Under a robot that drives on open floor slabs, pairs of distance sensors watch for the edge, and this piece holds and aims one pair. The datum is a 13 mm lead hole in the flat base, 105 mm above the floor, with M3 threads 20 mm to its left and right. The sensors are M8 x 1 tubes, 34 mm long with their lead end, held by nuts 12 mm across flats and 3 mm thick; their noses must be 50 mm to each side and 19 mm below the base, looking outward, splayed 35° to the sides and dipped 23°. Stay within 75 mm to each side, where steered wheels swing past, 12 mm outward and 28 mm down; 80 a year, in dust and spray.

What counts here is the aim: from 86 mm above the floor, a beam dipped 23° lands 86 / tan 23° = 203 mm out. Two compound angles are awkward to bend or mill, but free in a print, so the holder is PA12 from powder.

It is a shell 124 mm wide, 47 mm deep and 25 mm high, open toward the base, which closes it. Two slanted walls, square to the sensors' axes, cut its outer corners. They are 3 mm thick with 8.3 mm holes, and a nut on each side clamps the sensor there, with its nose 5 mm in front of the wall. The other walls are 1.5 mm.

The leads stay inside and go up through the hole in the base. Two posts of 9.5 mm take the M3 screws, whose heads are sunk from below to a 3 mm seat.

The part in CadQuery (millimetres):

```python
"""Cliff sensor holder. A shell under the base plate, y outward; its two slanted walls aim the sensors."""

import math
import cadquery as cq

SHELL_T, SHELL_SEAT = 1.5, 3  # the wall of a printed cover, and what its screws hold down
CLIFF_NOSE = (50, -19)
CLIFF_SPLAY = 35
CLIFF_DIP = 23
CLIFF_WALL = (5, 8)
CLIFF_HOLDER_H = 25
CLIFF_SCREWS = [(-20, 0), (20, 0)]
CLIFF_HOLE = 8.3
CLEARANCE = {2: 2.4, 2.5: 2.9, 3: 3.4, 4: 4.5, 5: 5.5, 6: 6.6}


def cliff_plane(s):
    """From a sensor's nose, with z toward its tail."""
    splay, dip = math.radians(CLIFF_SPLAY), math.radians(CLIFF_DIP)
    return cq.Plane(
        origin=(s * CLIFF_NOSE[0], 0, CLIFF_NOSE[1]),
        xDir=(math.cos(splay), -s * math.sin(splay), 0),
        normal=(-s * math.sin(splay) * math.cos(dip), -math.cos(splay) * math.cos(dip), math.sin(dip)),
    )


def holder_form(inset, face):
    form = (
        cq.Workplane("XY", origin=(0, -12.5, inset - CLIFF_HOLDER_H))
        .rect(124 - 2 * inset, 47 - 2 * inset)
        .extrude(CLIFF_HOLDER_H - inset)
        .edges("|Z")
        .fillet(12 - inset)
    )
    for s in (-1, 1):
        form = form.cut(cq.Workplane(cliff_plane(s)).workplane(offset=face).rect(300, 300).extrude(-100))
    return form


outside, inside = holder_form(0, CLIFF_WALL[0]), holder_form(SHELL_T, CLIFF_WALL[1])
posts = (
    cq.Workplane("XY", origin=(0, 0, -CLIFF_HOLDER_H))
    .pushPoints(CLIFF_SCREWS)
    .circle(9.5 / 2)
    .extrude(CLIFF_HOLDER_H)
)
holder = (
    outside.cut(inside)
    .union(posts)
    .faces("<Z")
    .workplane(origin=(0, 0, 0))
    .pushPoints(CLIFF_SCREWS)
    .cboreHole(CLEARANCE[3], 6.4, CLIFF_HOLDER_H - SHELL_SEAT)
)
for s in (-1, 1):
    holder = holder.cut(
        cq.Workplane(cliff_plane(s))
        .workplane(offset=CLIFF_WALL[0])
        .circle(CLIFF_HOLE / 2)
        .extrude(CLIFF_WALL[1] - CLIFF_WALL[0])
    )

result = holder
```
